On the right side of a patrol robot's rear equipment housing is a service opening 140 mm long and 60 mm high, and this removable cover hides it and lets some of the housing's air out. Seen from the opening's centre, with x to the rear, two threaded M4 posts stand 45 mm out from the housing's flat side at x = -30 and 78 mm, both 40 mm below. Two screw heads of the housing itself, at x = -62 and 64 mm, 51 mm above, must stay free. The housing's side has rounded edges, and its outermost rear face lies 131 mm behind the opening's centre. Its front edge lies 93.5 mm ahead of the centre, and from there back to x = -5 mm its underside lies, at this side, 117 mm below the centre. The cover bears nothing but knocks, stays out in rain, and is needed 50 times a year.

A shallow, rounded box in small numbers suits vacuum forming: one plug, ABS sheet, then trimming, drilling and paint. The wall is drawn 2.4 mm thick. The formed surface is about 1.8 times the area that the cover stands on, so 2.4 mm sheet would thin to 1.3 mm on average. The sheet must therefore be 4 mm, which leaves about 2.2 mm on average, more on the crown and less down the sides. The plug shapes the inside, so the cover still fits its posts; its crown may stand up to 1.6 mm further out than drawn. The sides lean in by 3° and the crown's edge has a 10 mm radius, so the part leaves the plug and the sheet isn't drawn much thinner at the corners.

The cover stands 47.4 mm out from the housing, which brings its inner face onto the posts, and two screws hold it. It measures 224 x 174 mm. The top edge slopes away on both sides and passes under the housing's two screw heads.

Below the opening there is room for a round field of 61 holes, 3 mm each, where air leaves. The edge is trimmed 0.25 mm short of the housing so that it doesn't rub. At the rear, and under its front third, it stands out past the housing's rounded edges, which leaves a slot. Water can drain there, but spray can get in, so the cover only sheds rain.

The model, in FreeCAD:

```python
"""Side cover for the housing's right side, drawn on the left side and mirrored.

The origin is the robot's: the opening's centre lies at x = 316, y = 145, z = 402, with x to the rear, y to the right and z up.
SPEAKER_SPOT is the middle of the field of air holes.
"""

import math
import FreeCAD as App
import Part
from FreeCAD import Vector

NEAR = Vector(0, -1, 0)


def sin(degrees):
    return math.sin(math.radians(degrees))


def cos(degrees):
    return math.cos(math.radians(degrees))


def circle_of(count, diameter, start=0, centre=(0, 0)):
    turns = [start + 360 * k / count for k in range(count)]
    return [(centre[0] + diameter / 2 * cos(a), centre[1] + diameter / 2 * sin(a)) for a in turns]


CLEAR = {3: 3.4, 4: 4.5, 5: 5.5, 6: 6.6}  # ISO 273 medium
HOUSING_Y = 145
FORM_DRAFT = 3
POD = [(222, 277, 15), (446, 277, 15), (446, 414, 30), (372, 445, 150), (280, 453, 150), (222, 430, 22)]
COVER_POST, POD_EDGE, POD_WALL, TRIM_GAP = 45, 10, 2.4, 0.25
POD_DEPTH = COVER_POST + POD_WALL
SPEAKER_SPOT, VENT_HOLE, VENT_PITCH = (341, 329), 3, 6.5
POD_SCREWS = [(286, 362), (394, 362)]


def at_y(y, spots):
    return [Vector(x, y, z) for x, z in spots]


def outline(corners, y, inset=0):
    """A wire at y through convex corners (x, z, r), moved inward by inset: r rounds that corner before the move."""
    points = at_y(y, [c[:2] for c in corners])
    arcs = []
    for k, p in enumerate(points):
        a = (points[k - 1] - p).normalize()
        b = (points[(k + 1) % len(points)] - p).normalize()
        half = a.getAngle(b) / 2
        inward = (a + b).normalize()
        r = corners[k][2] - inset
        corner = p + inward * (inset / math.sin(half))
        back = r / math.tan(half)
        arcs.append((corner + a * back, corner + inward * (r / math.sin(half) - r), corner + b * back))
    edges = []
    for arc, following in zip(arcs, arcs[1:] + arcs[:1]):
        edges.append(Part.Arc(*arc).toShape())
        edges.append(Part.LineSegment(arc[2], following[0]).toShape())
    return Part.Wire(edges)


def holes(spots, way, d, depth):
    """Tools for holes from spots on a face whose normal is way."""
    return [Part.makeCylinder(d / 2, depth, spot, way * -1) for spot in spots]


def vent(centre):
    """Four rings of holes round one in the middle."""
    return [centre] + [spot for k in range(1, 5) for spot in circle_of(6 * k, 2 * k * VENT_PITCH, 0, centre)]


def formed(corners, y, depth, edge, wall=0, below=0):
    """A drafted block with a rounded crown that stands toward -y on an outline; less a wall, it is the forming tool."""
    lean = math.tan(math.radians(FORM_DRAFT))
    top = y - depth + wall
    base_wire = outline(corners, y + below, wall - below * lean)
    top_wire = outline(corners, top, wall + (depth - wall) * lean)
    form = Part.makeLoft([base_wire, top_wire], True, True)
    crown = [e for e in form.Edges if abs(e.CenterOfMass.y - top) < 1e-3]
    return form.makeFillet(edge - wall, crown)


POD_Y = HOUSING_Y + POD_DEPTH


def pod_form(wall=0, below=0):
    return formed(POD, -HOUSING_Y - TRIM_GAP, POD_DEPTH - TRIM_GAP, POD_EDGE, wall, below)


def pod():
    cover = pod_form().cut(pod_form(POD_WALL, 5))
    tools = holes(at_y(-POD_Y, vent(SPEAKER_SPOT)), NEAR, VENT_HOLE, POD_WALL + 1)
    tools += holes(at_y(-POD_Y, POD_SCREWS), NEAR, CLEAR[4], POD_WALL + 1)
    return cover.cut(tools)


result = pod().mirror(Vector(0, 0, 0), Vector(0, 1, 0))
Part.show(result)
```
